Housing of a small pneumatic gripper; 1,000 a year. Datum: middle of the underside, z up, y rearward.
- Host on top: four M5 screws on a 38 mm square, crossed 6 x 6 keys. Room 65 wide, 50 high; mass matters.
- Two jaws, 56 wide, top at z 15.7; outer faces at y ±12, moving 10.6 outward.
- Guide rods at x ±12 and ±22.3, z 12, in bushes 8 x 12 long at both ends.
- Piston: 16 mm, axis z 28.7, 8 bar. Front cover M18 x 1; rear cover 17 mm, with 18 mm retaining ring.
- Push rod at z 5, front, in a 7 mm bush.
- Pinion plate above the jaws: 53 x 10 x 3, screws at x ±22.3.
- Switches, 6.5 mm, in M10 x 0.5 glands at both ends, x -14.5, z 24; their flag reaches z 26.7, its screw's head z 28.35.
- M4 stop screws at the front, z 4.7: one in the body at x -17, locked from the left by an M3 screw; one in the front jaw at x 17, which slides through the wall.
- Two M5 air fittings, 12 across, at the rear.
- Oil mist, chips.

Mass matters, so the block is aluminium 6061-T6, milled from flat bar and anodised.

The jaws' outer faces reach y ±22.6, so the slot ends at ±23. End walls of 12 mm hold the full length of the guide bushes, which makes the body 70 mm long. Bush seats run straight through, so both walls can be reamed in line.

Height stacks up from the jaws. The slot is 16 deep and the plate's pocket goes to z 19. The bore starts at z 20.7, which leaves 1.7 mm: 0.8 MPa x 8 / 1.7 is about 4 MPa of hoop stress. Above the bore, 2.3 mm remains under the 3 mm keyway, and 0.8 at the retaining ring's groove. That gives 42 mm in all.

The bore widens to 17 and 18 toward the rear, so seals pass the air drilling and the ring groove unhurt. Both ports enter the rear face 14 mm apart; cross drillings from the right side lead to the chambers and end in seats for 3 mm balls.

The model, in CadQuery:

```python
"""Body."""

import cadquery as cq
from math import radians, tan


class Bore:
    """A plain hole with a 90 degree chamfer, mouth across."""

    def __init__(self, d, depth, mouth=0):
        self.d, self.depth, self.mouth = d, depth, mouth


class Thread:
    """A tapped hole; the tap drill goes on to the drilled depth."""

    def __init__(self, d, pitch, depth, drilled, mouth):
        self.d, self.pitch, self.depth, self.drilled, self.mouth = d, pitch, depth, drilled, mouth


RIGHT, LEFT, REAR, FRONT, UP, DOWN = (1, 0, 0), (-1, 0, 0), (0, 1, 0), (0, -1, 0), (0, 0, 1), (0, 0, -1)
STANDING = (True, True, False)
TIGHT = 0.03
EDGE, CORNER = 0.3, 0.5
WIDTH, LENGTH, HEIGHT = 57, 70, 42
SIDE, END = WIDTH / 2, LENGTH / 2
KEY_WIDTH, KEY_DEPTH = 6, 3  # for DIN 6885 keys 6 x 6
MOUNT_PITCH = 38
MOUNT = Thread(5, 0.8, 8, 10, 5.6)
MOUNTS = [(i * MOUNT_PITCH / 2, j * MOUNT_PITCH / 2, HEIGHT) for i, j in ((-1, -1), (1, -1), (1, 1), (-1, 1))]
WALL, ROOF = 12, 16  # end walls and depth of the jaw slot
SLOT_END = END - WALL
STROKE = 10  # of each jaw, from buffer to buffer
GUIDE_Z, GUIDE_INNER, GUIDE_OUTER = 12, 12, 22.3
GUIDE_XS = (-GUIDE_OUTER, -GUIDE_INNER, GUIDE_INNER, GUIDE_OUTER)
BUSH_D = 8
BUSH_SEAT = Bore(BUSH_D, WALL, 8.6)
BORE_D = 16
CYLINDER_Z = 28.7
COVER_SEAT = Thread(18, 1, 7.5, 9, 0)
COVER_LENGTH = 28
BUFFER_THICK = 3
BUFFER_SEAT = Bore(13.5, 1.5)
PISTON_GAP = BUFFER_THICK - BUFFER_SEAT.depth
PISTON_Y = -END + COVER_LENGTH + PISTON_GAP + STROKE
REAR_SEAT, REAR_MOUTH, LEAD_ANGLE = Bore(17, 14), Bore(18, 4.3, 18.6), 30
LEAD_STEP = (REAR_SEAT.d - BORE_D) / 2
LEAD_LENGTH = LEAD_STEP / tan(radians(LEAD_ANGLE))
REAR_SUNK = 3
CIRCLIP_D, CIRCLIP_WIDTH, CIRCLIP_THICK = 19, 1.1, 1  # groove to DIN 472
CIRCLIP_SUNK = REAR_SUNK - CIRCLIP_THICK  # the air holds cover and ring against the groove's outer flank
CLOSE_PORT, CLOSE_PORT_AT, CLOSE_Y = Thread(5, 0.8, 6, 41, 5.4), (13, END, 24), PISTON_Y - STROKE  # to the rod side
OPEN_PORT, OPEN_PORT_AT, OPEN_Y = Thread(5, 0.8, 6, 12, 5.4), (23, END, 34), 24.5  # behind the piston
CROSS_D = 2.5
BALL_D = 3
BALL_SEAT = Bore(BALL_D - TIGHT, 2.8, 3.4)
BALL_PILOT = Bore(2.8, 3.4)
CROSS_HOLE = Bore(CROSS_D, 24)
CROSS_HOLES = [(SIDE, OPEN_Y, OPEN_PORT_AT[2]), (SIDE, CLOSE_Y, CLOSE_PORT_AT[2])]
PUSH_Z = 5
DRIVER_WAY = Bore(4.5, WALL, 5.1)  # in the rear wall, for the key of the push rod's screw
PUSH_SEAT = Bore(7, WALL, 7.6)
STOP_X, STOP_Z, STOP_D = 17, 4.7, 4
OPEN_STOP = Thread(STOP_D, 0.7, WALL, WALL, 4.6)
CLOSE_STOP_WAY = Bore(4.5, WALL, 4.8)
BODY_LOCK, BODY_LOCK_AT = Thread(3, 0.5, 7.5, SIDE - STOP_X, 3.4), (-SIDE, WALL / 2 - END, STOP_Z)
PLATE_LENGTH, PLATE_WIDTH, PLATE_THICK, POCKET_R = 53, 10, 3, 3.5  # a closed pocket locates the plate both ways
PLATE_SCREW = Thread(3, 0.5, 6, 7.5, 3.4)
PLATE_SCREWS = [(i * GUIDE_OUTER, 0, ROOF + PLATE_THICK) for i in (-1, 1)]
SENSOR_X, SENSOR_Z, SENSOR_WAY = -14.5, 24, 6.6
SENSOR_SEAT = Thread(10, 0.5, 9.5, 10.5, 11)  # M10 x 0.5 for the switch holder's gland
FLAG_X = -16
POCKET_WIDTH, POCKET_LENGTH, POCKET_TOP = 12, 21.5, 29.2
POCKET_Y = POCKET_LENGTH / 2 + EDGE - SLOT_END


def facing(way, point):
    """The workplane at a point whose z axis looks the given way."""
    return cq.Workplane(cq.Plane(origin=point, xDir=REAR if way[0] else RIGHT, normal=way))


def drill(part, bore, way, *points):
    """Plain holes in a face that looks the given way."""
    for point in points:
        start = part.copyWorkplane(facing(way, point))
        if bore.mouth:
            part = start.cskHole(bore.d, bore.mouth, 90, bore.depth)
        else:
            part = start.hole(bore.d, bore.depth)
    return part


def tap(part, thread, way, *points):
    """Tapped holes, at the major diameter."""
    part = drill(part, Bore(thread.d - thread.pitch, thread.drilled), way, *points)
    return drill(part, Bore(thread.d, thread.depth, thread.mouth), way, *points)


body = (
    cq.Workplane("XY")
    .box(WIDTH, LENGTH, HEIGHT, centered=STANDING)
    .edges("|Y")
    .chamfer(CORNER)
    .cut(cq.Workplane("XY", origin=(0, 0, HEIGHT)).box(KEY_WIDTH, LENGTH, 2 * KEY_DEPTH))
    .faces("|Y")
    .edges()
    .chamfer(EDGE)
)

# Mounting face: cross keyway, chamfers along both keyways, four threads
body = body.cut(cq.Workplane("XY", origin=(0, 0, HEIGHT)).box(WIDTH, KEY_WIDTH, 2 * KEY_DEPTH))
for plane in ("XZ", "YZ"):
    body = body.cut(
        cq.Workplane(plane)
        .polyline([
            (-KEY_WIDTH / 2, HEIGHT - EDGE),
            (KEY_WIDTH / 2, HEIGHT - EDGE),
            (KEY_WIDTH / 2 + EDGE, HEIGHT),
            (-KEY_WIDTH / 2 - EDGE, HEIGHT),
        ])
        .close()
        .extrude(END, both=True)
    )
body = tap(body, MOUNT, UP, *MOUNTS)

# Jaw slot, and pockets for the centre plate and the flag
body = body.cut(cq.Workplane("XY").box(WIDTH, 2 * SLOT_END, ROOF, centered=STANDING))
body = body.cut(
    cq.Workplane("XY")
    .box(PLATE_LENGTH, PLATE_WIDTH, ROOF + PLATE_THICK, centered=STANDING)
    .edges("|Z")
    .fillet(POCKET_R)
)
body = body.cut(
    cq.Workplane("XY", origin=(FLAG_X, POCKET_Y, 0))
    .box(POCKET_WIDTH, POCKET_LENGTH, POCKET_TOP, centered=STANDING)
    .edges("|Z")
    .fillet(POCKET_R)
)
body = tap(body, PLATE_SCREW, DOWN, *PLATE_SCREWS)

# Bush seats and sensor seat in each end wall
for way in (FRONT, REAR):
    y = way[1] * END
    body = drill(body, BUSH_SEAT, way, *[(x, y, GUIDE_Z) for x in GUIDE_XS])
    body = tap(body, SENSOR_SEAT, way, (SENSOR_X, y, SENSOR_Z))
body = drill(body, Bore(SENSOR_WAY, LENGTH), FRONT, (SENSOR_X, -END, SENSOR_Z))

# Cylinder
body = drill(body, Bore(BORE_D, LENGTH), FRONT, (0, -END, CYLINDER_Z))
body = tap(body, COVER_SEAT, FRONT, (0, -END, CYLINDER_Z))
for bore in (REAR_SEAT, REAR_MOUTH):
    body = drill(body, bore, REAR, (0, END, CYLINDER_Z))
for way, d, depth in (
    (FRONT, REAR_SEAT.d, COVER_SEAT.drilled),
    (REAR, REAR_SEAT.d, REAR_SEAT.depth),
    (REAR, REAR_MOUTH.d, REAR_MOUTH.depth),
):
    body = body.cut(
        cq.Workplane(
            obj=cq.Solid.makeCone(
                d / 2,
                d / 2 - LEAD_STEP,
                LEAD_LENGTH,
                cq.Vector(0, way[1] * (END - depth), CYLINDER_Z),
                cq.Vector(0, -way[1], 0),
            )
        )
    )
body = drill(body, Bore(CIRCLIP_D, CIRCLIP_WIDTH), REAR, (0, END - CIRCLIP_SUNK, CYLINDER_Z))

# Air passages
body = tap(body, OPEN_PORT, REAR, OPEN_PORT_AT)
body = tap(body, CLOSE_PORT, REAR, CLOSE_PORT_AT)
for bore in (CROSS_HOLE, BALL_PILOT, BALL_SEAT):
    body = drill(body, bore, RIGHT, *CROSS_HOLES)

# Push rod and stops
body = drill(body, PUSH_SEAT, FRONT, (0, -END, PUSH_Z))
body = drill(body, DRIVER_WAY, REAR, (0, END, PUSH_Z))
body = tap(body, OPEN_STOP, FRONT, (-STOP_X, -END, STOP_Z))
body = drill(body, CLOSE_STOP_WAY, FRONT, (STOP_X, -END, STOP_Z))
body = tap(body, BODY_LOCK, LEFT, BODY_LOCK_AT)

result = body
```
